- Closed rear body of an air cylinder; the piston runs in it. 6,000 a year.
- Datum: joint face, distances rearward; angles from the plane midway between the pivot pins.
- Rod cover: M67 × 1.5 spigot, 12 mm long, 67.44 mm pilot, O-ring 68.1 mm across; tightened to 150 N m.
- Piston: 63 mm bore. Its seal, 64.1 mm across in its groove before it enters, works from 17 mm on; its bumper lands at 112 mm.
- Cushion sleeve: 27 mm, reaches 134 mm. Its floating seal needs a chamber 34 × 4 mm behind a pressed ring 36 × 3 mm.
- Rear bracket at 138 mm: four M10 on a 38 mm square, 32 mm boss.
- At 126 mm: M14 × 1.5 pins at ±90° on faces 69 mm apart, each in a seat 18 mm across and 3 mm deep; R 1/4 port at −10°.
- Needle unit at 121 mm, 20°: M7 × 0.5, closing a 2 mm seat.
- 1.0 MPa, proof 1.5 MPa. A magnet on the piston is sensed through the wall.

The magnet rules out a wall of ordinary steel, so this is aluminium 6061-T6. At 6,000 a year a forged cup pays: boring from bar would waste 0.94 kg each.

- **Wall:** 72 mm outside gives 4.5 mm. Hoop stress at proof is 1.5 × 31.5 / 4.5 = 10.5 MPa; the joint decides, with 2.25 mm left outside its 67.5 mm pilot bore, at 22.5 MPa.
- **Lead-ins:** a 68.6 mm mouth takes the O-ring. A cone from 65.4 mm reaches full bore at 16.7 mm, just before the piston seal's working range.
- **Bore:** honed, hard anodised and polished for the seal. The last 2.5 mm open to 63.6 mm so that the hone can run out.
- **Closed end:** the sleeve's pocket is 28 mm, with a 31 mm gallery that carries the port's air round the sleeve. The 2 mm needle bypass slants 15° so that it can be drilled through the needle's own bore.

The part in CadQuery (millimetres):

```python
"""Tube cover."""

from math import cos, radians, sin, tan
import cadquery as cq

BORE, STROKE = 63, 75
BODY_D, BODY_L = 72, 90 + STROKE
COVER_L = 27
TUBE_L = BODY_L - COVER_L
END_WALL = 26
BORE_L = TUBE_L - END_WALL
RIM_EDGE, SEAM_EDGE, LEAD = 0.8, 0.2, 0.3  # chamfers: end rims, the seam, seats and bosses
BOSS_D, BOSS_L = 32, 2  # locating boss for flange, foot or clevis
FLATS = 69
FLAT_RUN = 10  # the flats run this far past the pivot holes
JOINT_D = 67
PILOT_D = 67.5
PILOT_L = 3
GASKET_W = 2
JOINT_START = PILOT_L + GASKET_W
RELIEF_D, RELIEF_Z, RELIEF_W = 67.4, 11, 2.5
MOUTH_D, MOUTH_L = 68.6, 1.5  # 20 degree lead-in for the O-ring, which is 68.1 across in its groove
THROAT_D, THROAT_L = 65.4, 3.2  # the thread's crests, and from there a 20 degree lead-in for the piston seal, 64.1 across in its groove
RUN_OUT_D = 63.6  # the hone runs out here, at the bore's floor
REAR_PORT = 12
PORT_ANGLE = -10
PORT_D = 13.157
PORT_THREAD = 12
PORT_SINK = 15.5
PORT_DRILL, PORT_DEPTH = 11.5, 14.5
PASSAGE_D, PASSAGE_SHIFT = 6, 2.5  # from the port's floor to the cushion pocket
MOUNT_SQUARE = 38
MOUNT_D = 10
MOUNT_THREAD = 16
MOUNT_DRILL, MOUNT_DEPTH = 8.5, 18.5
PIVOT_D = 14
PIVOT_THREAD = 13
PIVOT_DRILL, PIVOT_DEPTH = 12.5, 15.5
PIVOT_SEAT_D, PIVOT_SEAT_L = 18, 3
DRILL_POINT = 140
POCKET_D = 28
REAR_POCKET_L = 23.5
POCKET_EDGE = 0.2  # the pocket's rim backs the cushion seal
GALLERY_D, GALLERY_W, GALLERY_LAND = 31, 4, 1.5  # takes the rear port's air round the sleeve, behind that rim
CHAMBER_D, CHAMBER_L = 34, 4  # the cushion seal floats here
RING_D = 36
RING_L = 3
GALLERY_Z = BORE_L + RING_L + CHAMBER_L + GALLERY_LAND
REAR_NEEDLE = 17
NEEDLE_ANGLE = 20
SPOT_D, SPOT_R = 12.5, 35.4
RECESS_D, RECESS_L = 9.4, 0.75  # for the needle unit's O-ring
VALVE_D = 7
VALVE_THREAD = 8.8
VALVE_DRILL = 6.5
VALVE_DEPTH = 9.6
STEM_BORE, SEAT_D, SEAT_R = 3, 2, 23
SLANT_D, SLANT_ANGLE, SLANT_SHIFT = 2, 15, 2.1  # rear bypass, drilled through the needle's bore to the cushion seal's chamber
SLANT_L = (SPOT_R - VALVE_DEPTH - CHAMBER_D / 2) / cos(radians(SLANT_ANGLE)) + 1
HEX_L = 4


def half_section(points):
    """Half of a round piece's section, from (diameter, z) corners."""
    return cq.Workplane("XZ").polyline([(d / 2, z) for d, z in points]).close()


def radial(angle, r, z):
    """A plane at r from the axis that faces outward, so many degrees round the body."""
    x, y = cos(radians(angle)), sin(radians(angle))
    return cq.Workplane(cq.Plane(origin=(r * x, r * y, z), xDir=(0, 0, 1), normal=(x, y, 0)))


def point_length(d):
    return d / 2 / tan(radians(DRILL_POINT / 2))


def drilled_hole(places, d, depth):
    """A blind hole with the drill's point, at the current locations."""
    drill = (
        half_section([(0, 0), (d, 0), (d, -depth), (0, -depth - point_length(d))])
        .revolve(360, (0, 0, 0), (0, 1, 0))
        .val()
    )
    return places.cutEach(lambda loc: drill.moved(loc), True)


def cushion_pocket(mouth, way, depth):
    """Corners of the pressed ring's seat, the seal's chamber and the pocket, from the mouth inward."""
    rim = RING_L + CHAMBER_L
    steps = [(RING_D + 2 * LEAD, 0), (RING_D, LEAD), (RING_D, RING_L), (CHAMBER_D, RING_L), (CHAMBER_D, rim),
             (POCKET_D + 2 * POCKET_EDGE, rim), (POCKET_D, rim + POCKET_EDGE), (POCKET_D, depth)]
    return [(d, mouth + way * z) for d, z in steps]


def end_face(face, way):
    """Corners of the boss and the end face, out to the rim."""
    steps = [(BOSS_D - 2 * LEAD, -BOSS_L), (BOSS_D, LEAD - BOSS_L), (BOSS_D, 0), (BODY_D - 2 * RIM_EDGE, 0), (BODY_D, RIM_EDGE)]
    return [(d, face + way * z) for d, z in steps]


def end_features(body, face, way, port, needle):
    """Flats and holes of one end. face: its z; way: +1 or -1, toward the piston."""
    port_z, needle_z = face + way * port, face + way * needle
    # spanner flats, with the pivot holes
    for angle in (90, -90):
        body = body.cut(
            radial(angle, FLATS / 2, face)
            .box(2 * (port + FLAT_RUN), BODY_D, BODY_D - FLATS, centered=(True, True, False))
        )
        pivot = radial(angle, FLATS / 2, port_z)
        body = body.copyWorkplane(pivot).cskHole(PIVOT_SEAT_D, PIVOT_SEAT_D + 2 * LEAD, 90, PIVOT_SEAT_L)
        body = body.copyWorkplane(pivot).hole(PIVOT_D, PIVOT_THREAD)
        body = drilled_hole(body.copyWorkplane(pivot), PIVOT_DRILL, PIVOT_DEPTH)
    # mounting holes
    end = cq.Workplane(cq.Plane(origin=(0, 0, face), xDir=(1, 0, 0), normal=(0, 0, -way)))
    body = (
        body.copyWorkplane(end)
        .rarray(MOUNT_SQUARE, MOUNT_SQUARE, 2, 2)
        .cskHole(MOUNT_D, MOUNT_D + 2 * LEAD, 90, MOUNT_THREAD)
    )
    body = drilled_hole(
        body.copyWorkplane(end).rarray(MOUNT_SQUARE, MOUNT_SQUARE, 2, 2), MOUNT_DRILL, MOUNT_DEPTH
    )
    # port, and its passage to the cushion pocket
    mouth = radial(PORT_ANGLE, BODY_D / 2, port_z)
    body = body.copyWorkplane(mouth).cskHole(PORT_D, PORT_SINK, 90, PORT_THREAD)
    body = drilled_hole(body.copyWorkplane(mouth), PORT_DRILL, PORT_DEPTH)
    passage = radial(PORT_ANGLE, BODY_D / 2, port_z + way * PASSAGE_SHIFT)
    body = body.copyWorkplane(passage).hole(PASSAGE_D, (BODY_D - POCKET_D) / 2 + 1)
    # needle bore, down to the seat and on into the pocket
    spot = radial(NEEDLE_ANGLE, SPOT_R, needle_z)
    body = body.cut(spot.circle(SPOT_D / 2).extrude(HEX_L))
    body = body.copyWorkplane(spot).cboreHole(VALVE_D, RECESS_D, RECESS_L, VALVE_THREAD)
    for d, depth in [(VALVE_DRILL, VALVE_DEPTH), (STEM_BORE, SPOT_R - SEAT_R), (SEAT_D, SPOT_R - POCKET_D / 2 + 1)]:
        body = body.copyWorkplane(spot).hole(d, depth)
    return body


def rear_bypass():
    """The plane at the rear bypass's mouth, in the floor of the needle's bore; it faces out along the drilling."""
    return radial(NEEDLE_ANGLE, SPOT_R - VALVE_DEPTH, TUBE_L - REAR_NEEDLE - SLANT_SHIFT).transformed(rotate=(0, SLANT_ANGLE, 0))


throat = RELIEF_Z + RELIEF_W
tube = half_section([
    (0, TUBE_L + BOSS_L), *end_face(TUBE_L, -1), (BODY_D, SEAM_EDGE), (BODY_D - 2 * SEAM_EDGE, 0),
    # O-ring bore, thread, relief and lead-in
    (MOUTH_D, 0), (PILOT_D, MOUTH_L), (PILOT_D, JOINT_START), (JOINT_D, JOINT_START + (PILOT_D - JOINT_D) / 2), (JOINT_D, RELIEF_Z),
    (RELIEF_D, RELIEF_Z), (RELIEF_D, throat), (THROAT_D, throat), (BORE, throat + THROAT_L),
    (BORE, BORE_L - RELIEF_W), (RUN_OUT_D, BORE_L - RELIEF_W), (RUN_OUT_D, BORE_L),
    *cushion_pocket(BORE_L, 1, REAR_POCKET_L), (0, BORE_L + REAR_POCKET_L),
]).revolve(360, (0, 0, 0), (0, 1, 0))
tube = tube.cut(cq.Workplane("XY", origin=(0, 0, GALLERY_Z)).circle(GALLERY_D / 2).extrude(GALLERY_W))
tube = end_features(tube, TUBE_L, -1, REAR_PORT, REAR_NEEDLE)
tube = tube.copyWorkplane(rear_bypass().workplane(offset=SLANT_D / 2)).hole(SLANT_D, SLANT_L + SLANT_D / 2)

result = tube
```
